The rear half of a small robot's hull needs a weather cover round the arm's turret, 20 a year, for sun, rain and dust. Heights count from the tops of the side frames, lengths from the turret's axis. The frames' outer faces lie 100 to each side and carry 2 mm foam strips, with M4 threads 60 ahead and 45 behind, 7 below the tops. A front cover of the same cross-section meets this one 80 ahead, over a shared sealing strip. At the back, a sponge seal on the tail pan meets it about 117 behind. Cables near the front rise to 47. The turret's 54 mm neck turns through the deck, and the turntable's underside passes at 57 with a felt seal below it. An M16 pressure vent goes in the deck, 66 to the right and 55 behind. Its 19 mm head, bevelled by 2 mm round the top, stands 9.6 above the deck, and the arm's legs turn past it with the turntable: their rear lower corners lie 60 to each side, 50 behind and 64 up.

Twenty covers a year can't pay for a mould but do pay for a simple forming tool, and since the front cover has the same section, one tool can form both. I choose 2.5 mm ASA, which stands sunlight. The program draws that thickness throughout, but the sheet thins as it stretches: both covers formed as one have 1.54 times the area they stand on, so the wall averages 1.6 mm. Over a male tool, which keeps the inside faces true for the seals, the deck stays thickest and the skirt comes out thinnest.

The deck's top lies at 55, which clears the cables and leaves 2 mm under the turntable for the felt. The sides lean in by about 3° and then slope more steeply to the deck, so the sheet comes off the tool. Inside corners have an 8 mm radius.

The skirt reaches 15.5 below the frames' tops, to overlap the foam. Its four screw holes are spot-faced, because a sealing washer would tilt on the leaning wall. The spot faces need 2.1 mm of wall, which the formed skirt won't have, so a 2 mm ASA pad, 16 mm square, is bonded on outside at each place before the hole is cut. The sheet then has to add only 0.1 mm. The program draws the pads as they stand on a 1.6 mm wall, so they rise 1.1 mm out of the 2.5 mm drawn. The turret's hole is 58 mm, 2 mm clear of the neck all round, and the vent's is 16.5 mm. The vent's hole lies 60 behind the axis, 5 further back than the brief puts it. At 55 the arm's right leg would pass the vent's head with less than 0.1 mm to spare, so they would touch; at 60 there is 2.3 mm between them. I ask the lead engineer to put 60 in the brief too. All openings and the seam edge are cut after forming.

CAD program (FreeCAD, mm):

```python
"""Rear cover. The frames' tops lie at z = 236 and the turret's axis at y = 135; -y is ahead and +x is left."""

import FreeCAD as App
import Part
from FreeCAD import Vector

TURRET_Y = 135
PANEL_HOLE = 16.5
COVER_EDGE, COVER_T, COVER_R, DECK_Z = 220.5, 2.5, 8, 291
COVER_SIDE = [(-294, 190), (263, 190), (261, 225), (211, DECK_Z - COVER_T), (-165, DECK_Z - COVER_T), (-292, 228)]  # inside faces
COVER_ACROSS = [(-103.3, 190), (103.3, 190), (100.6, 246), (83, DECK_Z - COVER_T), (-83, DECK_Z - COVER_T), (-100.6, 246)]
SEAM_Y = 55
COVER_SCREWS = [(-135, 229), (75, 229), (180, 229)]
COVER_SEAT_X = 103.3
DECK_HOLE = 58
VENT_AT = (-66, 195)  # the arm's right leg turns past the vent's head
FORMED_T, COVER_PAD = 1.6, (16, 2)  # average wall of the stretched sheet; side and thickness of the pads


def inset(points, by):
    """An anticlockwise polygon moved inward."""
    flat, moved = [Vector(x, y, 0) for x, y in points], []
    for k, here in enumerate(flat):
        a = (here - flat[k - 1]).normalize()
        b = (flat[(k + 1) % len(flat)] - here).normalize()
        q = here + Vector(-a.y - b.y, a.x + b.x, 0) * (by / (1 + a.dot(b)))
        moved.append((q.x, q.y))
    return moved


def cover_body(wall):
    """The faceted deck, to its inside or with a wall to its outside."""
    side = [Vector(-120, y, z) for y, z in inset(COVER_SIDE, COVER_R)]
    across = [Vector(x, 320, z) for x, z in inset(COVER_ACROSS, COVER_R)]
    length = Part.Face(Part.makePolygon(side + side[:1])).extrude(Vector(240, 0, 0))
    width = Part.Face(Part.makePolygon(across + across[:1])).extrude(Vector(0, -640, 0))
    core = length.common(width).removeSplitter().Solids[0]
    return Part.makeSolid(core.makeOffsetShape(COVER_R + wall, 1e-4))


def cover_skin(inside, outside, y0, y1, edge=COVER_EDGE):
    """A length of the deck's shape between two distances from its inner face."""
    skin = cover_body(outside).cut(cover_body(inside))
    return skin.common(Part.makeBox(240, y1 - y0, DECK_Z, Vector(-120, y0, edge)))


def cover_pads(points):
    """Bonded on outside, because the formed skirt is too thin for the spot faces."""
    (x0, z0), (x1, z1), (side, t) = *COVER_ACROSS[1:3], COVER_PAD
    block = Part.makeBox(side, side, t, Vector(-side / 2, -side / 2, FORMED_T))
    corners = [e for e in block.Edges if abs(e.BoundBox.ZLength - t) < 0.01]
    block = block.makeFillet(3, corners)
    pads = []
    for s in (1, -1):
        turn = App.Rotation(Vector(0, 0, 1), Vector(s * (z1 - z0), 0, x0 - x1))
        for y, z in points:
            foot = Vector(s * (x0 + (x1 - x0) * (z - z0) / (z1 - z0)), y, z)
            pads.append(block.transformed(App.Placement(foot, turn).toMatrix()))
    return pads


def cover_holes(points):
    """Spot-faced, so that the sealing washers lie square on the leaning wall."""
    holes = []
    for s in (1, -1):
        for y, z in points:
            start, inward = Vector(s * (COVER_SEAT_X + 2), y, z), Vector(-s, 0, 0)
            holes.append(Part.makeCylinder(9.5 / 2, 2, start, inward))
            holes.append(Part.makeCylinder(5.5 / 2, 6, start, inward))
    return holes


cover = cover_skin(0, COVER_T, SEAM_Y + 0.25, 320)
for (x, y), d in [((0, TURRET_Y), DECK_HOLE), (VENT_AT, PANEL_HOLE)]:
    cover = cover.cut(Part.makeCylinder(d / 2, COVER_T + 2, Vector(x, y, DECK_Z - COVER_T - 1)))
cover = cover.multiFuse(cover_pads(COVER_SCREWS[1:])).removeSplitter()
for hole in cover_holes(COVER_SCREWS[1:]):
    cover = cover.cut(hole)

result = cover.removeSplitter()
Part.show(result)
```
